- Job: carries a microscope stand's column on four casters and keeps its weight low.
- Datum: column axis and floor.
- Column spindle: spigot 70 mm, 4 mm long, flange face at height 148; six M10 screws on a 100 mm circle. It brings 1.9 kN down and 300 N m of tipping moment.
- Casters at x, y = ±260. Each grips the frame between two rubber bushes: body 30 mm, flanges 60 mm, faces at heights 126 and 146.
- Plastic cover: rests at height 157 on four points at x, y = ±140, M5.
- Pedal block: stands at height 148, two M8 at x = ±10, y = -215. Its leg swings down through x -19 to 31, in front of y = -230.
- Floor-lock brackets: underside at 126, four M8 at x = -85 and -25, y = ±216.
- Floor-lock spring: 16 mm, stands on the tail of the front rocker arm and lifts the lock's floor pads. Its upper end sits at height 130, x = -100, y = -239.5, in a pocket of the underside.
- An 8 mm mains lead rises on the axis. Its clip is held by one M4 under the hub, height 110, at x = 80, y = -16.
- Mains inlet bracket: underside at 126, x = 253; two M4 at y = ±47, two 3 mm dowels at y = ±20, and the M4 protective earth screw at y = 31.
- Indoor floors, wet cleaning. 60 a year.

Everything here asks for mass near the floor and pads at several heights, so I cast it in iron. A welded frame would need each pad fitted separately, and at 60 a year a sand pattern pays.

The body is a 20 mm plate, about 586 mm across, which gives the bushes their faces at 126 and 146. In the middle it thickens to a hub 38 mm deep. The M10 threads run 22 mm into it. At 300 N m the worst screw sees about 4 x 300 / (6 x 0.1) = 2 kN, little for M10.

Bosses rise to 157 for the cover, and raised pads to 148 are milled for spindle and pedal block. All are tapered so that the pattern draws. Two windows of 75 x 116 mm save about 2.3 kg between the arms that carry the casters. The leg's way is a notch in the front edge with draft to both sides. A 12 mm bore passes the mains lead.

The part in CadQuery (millimetres):

```python
"""Base frame."""

import math
import cadquery as cq

PITCH = {2.5: 0.45, 3: 0.5, 4: 0.7, 5: 0.8, 6: 1, 8: 1.25, 10: 1.5, 12: 1.75}
CASTER_AT = 260
DAMPER_D = 30
DAMPER_FLANGE = 60
LOBE_AT = 240
COVER_TOP = 160
SKIN = 3
FRAME_UNDER, FRAME_TOP, FRAME_PAD, COVER_BOSS, FRAME_WINDOW = 126, 146, 148, 280, (160, 235, -58, 58, 25)
LOCK_Y = -256
LOCK_BACK = -244
LOCK_DEPTH = 40
LOCK_SCREWS = 20
ROLLER_WAY = (-19, 31, LOCK_Y - 30, LOCK_BACK + 14)
ROCKER_X = -55
ROCKER_Y = 239.5
ROCKER_W = 25
BRACKET_T = 16
BRACKET_SCREWS = 60
TAIL_X, TAIL_SEAT, TAIL_SPRING = -45, 70, 60  # a spring on the tail of the front rocker arm lifts the pads
HUB_UNDER = 110
INLET_FOOT_X = 253
INLET_FOOT_SPAN = 94
INLET_PIN_SPAN = 40
MAINS_BORE = 12
P_CLIP_ARM = 16
BASE_CLIP_X = 80
SPINDLE_PCD = 100


def top(z, x=0, y=0):
    """A workplane that faces up."""
    return cq.Workplane("XY", origin=(x, y, z))


def under(z, x=0, y=0):
    """A workplane that faces down."""
    return cq.Workplane(cq.Plane(origin=(x, y, z), xDir=(1, 0, 0), normal=(0, 0, -1)))


def oblong(x0, x1, y0, y1, r, z):
    sketch = cq.Sketch().rect(x1 - x0, y1 - y0).vertices().fillet(r)
    return top(z, (x0 + x1) / 2, (y0 + y1) / 2).placeSketch(sketch)


def cones(places, r0, r1, height):
    cone = cq.Solid.makeCone(r0, r1, height)
    return places.eachpoint(lambda loc: cone.moved(loc), True)


def hollow(places, *profile):
    """Tools for a round hole whose wall runs through (diameter, depth) points."""
    points = [(0, 0), *((d / 2, -depth) for d, depth in profile), (0, -profile[-1][1])]
    tool = cq.Workplane("XZ").polyline(points).close().revolve(360, (0, 0, 0), (0, 1, 0)).val()
    return places.eachpoint(lambda loc: tool.moved(loc), True)


def drill(places, d, depth):
    return hollow(places, (d, 0), (d, depth))


def tap(places, m, depth):
    """A blind thread, or a reamed blind hole, with its core drilled deeper."""
    core, end = round(m - PITCH[m], 1), depth + math.ceil(2 * PITCH[m])
    return hollow(places, (m, 0), (m, depth), (core, depth), (core, end))


def dowel_hole(places, d, depth):
    return hollow(places, (d, 0), (d, depth), (d - 0.1, depth), (d - 0.1, depth + 1))


def seat(places, d, depth):
    return hollow(places, (d + 1, 0), (d, 0.5), (d, depth))


BRACKET_Y = ROCKER_Y - (ROCKER_W + BRACKET_T) / 2 - 2.7


def lobed(r, waist, z):
    """Four lobes of radius r over the casters, joined by hollow arcs."""
    c = LOBE_AT
    hollow_r = (c * c + (waist - c) ** 2 - r * r) / (2 * (r + c - waist))
    rise = waist + hollow_r - c
    reach = math.hypot(c, rise)
    tx, ty = c - r * c / reach, c + r * rise / reach
    tip = c + r * math.cos(math.radians(45))
    quarter = [
        cq.Edge.makeThreePointArc(cq.Vector(ty, tx, z), cq.Vector(tip, tip, z), cq.Vector(tx, ty, z)),
        cq.Edge.makeThreePointArc(cq.Vector(tx, ty, z), cq.Vector(0, waist, z), cq.Vector(-tx, ty, z)),
    ]
    return cq.Wire.assembleEdges(
        [e.rotate(cq.Vector(0, 0, 0), cq.Vector(0, 0, 1), a) for a in range(0, 360, 90) for e in quarter]
    )


def base_casting():
    plate = cq.Solid.makeLoft([lobed(49, 271, FRAME_UNDER), lobed(50, 272, FRAME_TOP)], True)
    hub = (
        cq.Workplane("XZ")
        .polyline([(0, HUB_UNDER), (90, HUB_UNDER), (104, FRAME_UNDER), (120, FRAME_UNDER), (120, FRAME_UNDER + 2), (0, FRAME_UNDER + 2)])
        .close()
        .revolve(360, (0, 0, 0), (0, 1, 0))
        .edges("%CIRCLE")
        .filter(lambda e: e.radius() < 110)
        .fillet(8)
    )
    pad = FRAME_PAD - FRAME_TOP
    high = COVER_TOP - SKIN - FRAME_TOP
    body = (
        cq.Workplane(obj=plate)
        .union(hub)
        .union(cones(top(FRAME_UNDER).rarray(2 * CASTER_AT, 2 * CASTER_AT, 2, 2), DAMPER_FLANGE / 2 + 2, DAMPER_FLANGE / 2 + 3, FRAME_TOP - FRAME_UNDER))
        .union(cones(top(FRAME_TOP), 72, 72 - pad / 5, pad))
        .union(oblong(-32, 74, LOCK_Y - 14, LOCK_BACK + LOCK_DEPTH + 2, 5, FRAME_TOP).extrude(pad, taper=10))
        .union(cones(top(FRAME_TOP).rarray(COVER_BOSS, COVER_BOSS, 2, 2), 14, 14 - high / 10, high))
    )
    deck = body.faces("|Z").filter(lambda f: abs(f.Center().z - FRAME_TOP) < 0.1).val()
    body = body.newObject([edge for foot in deck.innerWires() for edge in foot.Edges()]).fillet(2)

    # between the arms that carry the casters
    window = oblong(*FRAME_WINDOW, FRAME_UNDER).extrude(FRAME_TOP - FRAME_UNDER, taper=3)
    body = body.cut(window).cut(window.mirror("YZ"))

    # the roller's way, with draft to both sides of the parting
    way_up = oblong(*ROLLER_WAY, 6.5, FRAME_TOP).extrude(pad, taper=-3)
    way_down = oblong(*ROLLER_WAY, 6.5, FRAME_TOP).extrude(FRAME_TOP - FRAME_UNDER, taper=-3).mirror("XY", (0, 0, FRAME_TOP))
    return body.cut(way_down).cut(way_up)


result = (
    base_casting()
    .cut(seat(top(FRAME_PAD), 70, 5))
    .cut(tap(top(FRAME_PAD).polarArray(SPINDLE_PCD / 2, 0, 360, 6), 10, 22))
    .cut(tap(top(FRAME_PAD, 0, LOCK_BACK + LOCK_DEPTH - 11).rarray(LOCK_SCREWS, 1, 2, 1), 8, 15))
    .cut(tap(top(COVER_TOP - SKIN).rarray(COVER_BOSS, COVER_BOSS, 2, 2), 5, 12))
    .cut(drill(top(FRAME_TOP).rarray(2 * CASTER_AT, 2 * CASTER_AT, 2, 2), DAMPER_D, 30))
    .cut(tap(under(FRAME_UNDER, ROCKER_X).rarray(BRACKET_SCREWS, 2 * BRACKET_Y, 2, 2), 8, 14))
    .cut(drill(under(FRAME_UNDER, ROCKER_X + TAIL_X, -ROCKER_Y), 17, TAIL_SEAT + TAIL_SPRING - FRAME_UNDER))
    .cut(drill(top(FRAME_PAD), MAINS_BORE, FRAME_PAD - HUB_UNDER))
    .cut(tap(under(FRAME_UNDER, INLET_FOOT_X).rarray(1, INLET_FOOT_SPAN, 1, 2), 4, 11))
    .cut(tap(under(FRAME_UNDER, INLET_FOOT_X, 31), 4, 11))
    .cut(tap(under(HUB_UNDER, BASE_CLIP_X, -P_CLIP_ARM), 4, 11))
    .cut(dowel_hole(under(FRAME_UNDER, INLET_FOOT_X).rarray(1, INLET_PIN_SPAN, 1, 2), 3, 5))
)
```
